Design the body of an explosion-proof cable gland, 20,000 a year. It joins the enclosure's wall to a hollow clamping screw and houses the cable seal. Outdoors, salt and oil.

Datum: the barrel's open mouth.

- Screw: M32 x 1.5, 13 mm from head to thread end, then a 29 mm plain tip. Its head stops on the mouth with the tip 16 mm inside.
- Ahead of the tip: a loose ring and a disc, both 30 mm across, 1.21 and 1.52 mm thick. The disc must not reach the seal's seat.
- Seal: 30 mm across, 16 mm long, nose at 40 degrees to the axis down to 22 mm.
- Cable: up to 20 mm.
- Wall: met 25 mm from the mouth, metal to metal. Beyond it, 15 mm of M25 x 1.5 entry with eight full threads.
- Rubber ring at the wall: 27.6 mm bore, 33 mm outside, 2.5 mm thick, squeezed to 2 mm.

Loads: 30 N m through a 35 mm spanner; mean rubber pressure up to 11.4 MPa.

Everything here is round except the spanner's grip, so I turn the body from 34.925 mm hexagon bar in leaded brass C360, nickel plated. Only 4.5 mm of hexagon is left.

The barrel is 34.5 mm across, 1.25 mm outside the thread. Hoop stress is 11.4 x 16/1.25 = 146 MPa, about the bar's least yield strength of some 140 MPa, so this wall has to be tested.

The thread runs out at 13.8 mm into a smooth 30.4 mm chamber, with no groove to catch ring or seal. A 40 degree cone starts at 18.8 mm. With the screw home, the rim of a centred disc is still 0.3 mm from touching its slope. But the disc is loose, and against the chamber's wall it has only 18.80 - 18.73 = 0.07 mm left. That is too little for the tolerances of screw, ring, disc and seat, so cone and throat must go 0.2 mm deeper before the body is made. The 20.5 mm throat passes the cable, and its rims are rounded 0.5 mm.

A step 28 mm across and 2 mm high carries the rubber ring and lands on the wall once the ring is down to 2 mm. The 2 mm undercut behind it and the 1 mm chamfer at the tip leave 12 mm of full entry thread, eight pitches.

The part in FreeCAD (millimetres):

```python
"""Body."""

from math import cos, radians, sin, tan

import FreeCAD as App
import Part
from FreeCAD import Vector

ENTRY_D, ENTRY_L = 25, 15  # M25 x 1.5 to IEC 60423, for a tapped wall or a plain hole of 25.2 to 25.5
PRESSURE_D, PRESSURE_L = 32, 13  # M32 x 1.5, on the clamping screw and in the barrel
LEAD_IN = 1  # chamfer at the tip of an outside thread, and depth of its undercut
UNDERCUT_W = 2  # leaves the entry 8 full threads, as IEC 60079-1 asks
COUNTERSINK = 0.15  # beyond the major diameter of an inside thread
FLATS, CORNERS, HEX_T = 34.925, 38, 4.5  # 1 3/8 inch bar, for a 35 spanner
HEX_BEVEL = 15
BARREL_D, BARREL_L, COLLAR_L = 34.5, 15, 3.5
RIM_CHAMFER = 0.4
COLLAR_Z = BARREL_L + HEX_T + COLLAR_L
SHOULDER_D, SHOULDER_L = 28, 2  # a step inside the entry ring: it meets the wall when the ring is squeezed 20%
SHOULDER_Z = COLLAR_Z + SHOULDER_L
BODY_L = SHOULDER_Z + ENTRY_L
CHAMBER_D = 30.4  # the pressure thread's core
CHAMBER_Z = PRESSURE_L + (PRESSURE_D - CHAMBER_D) / 2  # the thread runs out here, with no groove to catch seal or ring
THROAT_D, THROAT_Z, THROAT_R = 20.5, 24.7, 0.5
CONE = 40  # to the axis, on the seal's nose; the seat matches it
SEAT_Z = THROAT_Z - (CHAMBER_D - THROAT_D) / 2 / tan(radians(CONE))


def bevel_depth(face, corners):
    return (corners - face) / 2 * tan(radians(HEX_BEVEL))


def rim(part, d, z):
    """The round edge of diameter d at height z."""
    return [e for e in part.Edges if isinstance(e.Curve, Part.Circle)
            and abs(2 * e.Curve.Radius - d) + abs(e.Curve.Center.z - z) < 0.01]


bevel = bevel_depth(BARREL_D, CORNERS)
profile = [
    # Barrel, hexagon with its corners turned off, and collar
    (BARREL_D / 2 - RIM_CHAMFER, 0),
    (BARREL_D / 2, RIM_CHAMFER),
    (BARREL_D / 2, BARREL_L),
    (CORNERS / 2, BARREL_L + bevel),
    (CORNERS / 2, BARREL_L + HEX_T - bevel),
    (BARREL_D / 2, BARREL_L + HEX_T),
    (BARREL_D / 2, COLLAR_Z - RIM_CHAMFER),
    (BARREL_D / 2 - RIM_CHAMFER, COLLAR_Z),
    # Shoulder, undercut and entry thread
    (SHOULDER_D / 2, COLLAR_Z),
    (SHOULDER_D / 2, SHOULDER_Z),
    (ENTRY_D / 2 - LEAD_IN, SHOULDER_Z),
    (ENTRY_D / 2 - LEAD_IN, SHOULDER_Z + UNDERCUT_W),
    (ENTRY_D / 2, SHOULDER_Z + UNDERCUT_W),
    (ENTRY_D / 2, BODY_L - LEAD_IN),
    (ENTRY_D / 2 - LEAD_IN, BODY_L),
    # Throat, seat, chamber and pressure thread
    (THROAT_D / 2, BODY_L),
    (THROAT_D / 2, THROAT_Z),
    (CHAMBER_D / 2, SEAT_Z),
    (CHAMBER_D / 2, CHAMBER_Z),
    (PRESSURE_D / 2, PRESSURE_L),
    (PRESSURE_D / 2, COUNTERSINK),
    (PRESSURE_D / 2 + COUNTERSINK, 0),
]
points = [Vector(0, r, z) for r, z in profile]
body = Part.Face(Part.makePolygon(points + points[:1])).revolve(Vector(0, 0, 0), Vector(0, 0, 1), 360)

# The flats: only the hexagon is wide enough to reach them
corner_r = FLATS / 2 / cos(radians(30))
points = [Vector(corner_r * cos(radians(a)), corner_r * sin(radians(a)), -1) for a in range(0, 360, 60)]
bar = Part.Face(Part.makePolygon(points + points[:1])).extrude(Vector(0, 0, BODY_L + 2))
body = body.common(bar)

body = body.makeFillet(THROAT_R, rim(body, THROAT_D, THROAT_Z) + rim(body, THROAT_D, BODY_L))

result = body
Part.show(result)
```
